In a robot's little finger, a pair of these parts, side by side, pushes the outer segment round as the knuckle closes. Each connects two parallel 2.02 mm pins that stand 26.91 mm apart, and turns on both. Sideways there is 1.1 mm for it, between a spacer and the wall of a slot. At full curl the middle joint's 3 mm axle comes alongside: its centre is then 2.9 mm from the line through the pins, 3.3 mm before the outer pin. Each part carries up to 130 N in compression, swings through every closing for 500,000 closings, and works dry with a trace of grease. 1,000 are needed a year.

A strut 1.1 mm wide at most suggests flat sheet. I cut it by laser from hard 301, 1 mm thick, and ream both eyes to 2.05 mm, which leaves 0.03 mm to run on the pins. The eyes are 4 mm across.

The axle decides the outline. Its near side comes to about 1.4 mm from the pins' line, so a straight strip 2.8 mm wide would touch it at full curl. I bow the link 0.9 mm away, with the knee 6 mm before the outer eye and a hollow on the axle's side.

The bow costs some bending. The section at the knee is 2.8 mm wide and sits 0.8 mm off the line of force: 130 × 0.8 / 1.3 mm³ gives 80 MPa, plus 46 MPa of direct compression. Sideways buckling needs about 600 N, more than four times the load.

CAD program (build123d, mm):

```python
"""Little link."""

import math
from build123d import *

PIN_RUN = 2.05
LINK_T, EYE_R, LINK_R = 1, 2, 1.3
FINGERS = {"Index": (29, 1.5, 83.5, 8, -4, 31, "Short"), "Middle": (10, 3, 87, 3.5, 0, 36, "Long"),
           "Ring": (-10, 3, 84.5, 1, 0, 34, "Long"), "Little": (-29, 1.5, 77.5, -5, 7, 28, "Short")}
LEAN = 10
ANCHOR_R, ANCHOR_DIP = 5, 30      # fixed pin of the coupling links, before the knuckle
TAIL_R, TAIL_DIP = 4.4, 58        # their pin in the outer segment


def polar(r, angle, about=(0, 0)):
    return about[0] + r * math.cos(math.radians(angle)), about[1] + r * math.sin(math.radians(angle))


def turned(point, angle):
    return polar(math.hypot(*point), math.degrees(math.atan2(point[1], point[0])) + angle)


def moved(point, by):
    return point[0] + by[0], point[1] + by[1]


ANCHOR_PIN = polar(ANCHOR_R, 180 + ANCHOR_DIP)
TAIL_PIN = polar(TAIL_R, -TAIL_DIP)
CUT = Mode.SUBTRACT
Z = Vector(0, 0, 1)


def tail_pin(finger):
    """The outer pin of a finger's coupling links, from its knuckle."""
    return turned(moved(TAIL_PIN, (0, FINGERS[finger][5])), LEAN)


def belt(*circles):
    """A face inside a belt laid anticlockwise round circles (u, v, radius); a negative radius is a hollow, 0 a corner."""
    runs, edges = [], []
    for (u, v, r), (u2, v2, r2) in zip(circles, circles[1:] + circles[:1]):
        way = math.degrees(math.atan2(v2 - v, u2 - u) - math.acos((r - r2) / math.hypot(u2 - u, v2 - v)))
        runs.append((way, polar(r, way, (u, v)), polar(r2, way, (u2, v2))))
    for (u, v, r), (came, _, start), (goes, end, ahead) in zip(circles, runs[-1:] + runs[:-1], runs):
        sweep = (goes - came) % 360 if r > 0 else -((came - goes) % 360)
        edges += [Edge.make_three_point_arc(start, polar(r, came + sweep / 2, (u, v)), end)] if r else []
        edges.append(Edge.make_line(end, ahead))
    return Face(Wire(edges))


def disc(d, at=(0, 0)):
    return Face(Wire.make_circle(d / 2, Plane((*at, 0))))


def along_z(sketch, z0, z1, mode=Mode.ADD):
    extrude(Plane.XY.offset(z0) * sketch, z1 - z0, dir=Z, mode=mode)


def flat_link(length, knee, bow, t=LINK_T):
    """A link with two eyes, bowed at a knee to pass what lies in its way."""
    with BuildPart() as part:
        along_z(belt((0, 0, EYE_R), (knee, -bow, LINK_R), (length, 0, EYE_R), (knee, LINK_R + 4.2 - bow, -4)), 0, t)
        for u in (0, length):
            along_z(disc(PIN_RUN, (u, 0)), 0, t, CUT)
    return part.part


finger = "Little"

length = math.dist(ANCHOR_PIN, tail_pin(finger))

result = flat_link(length, length - 6, 0.9)
```
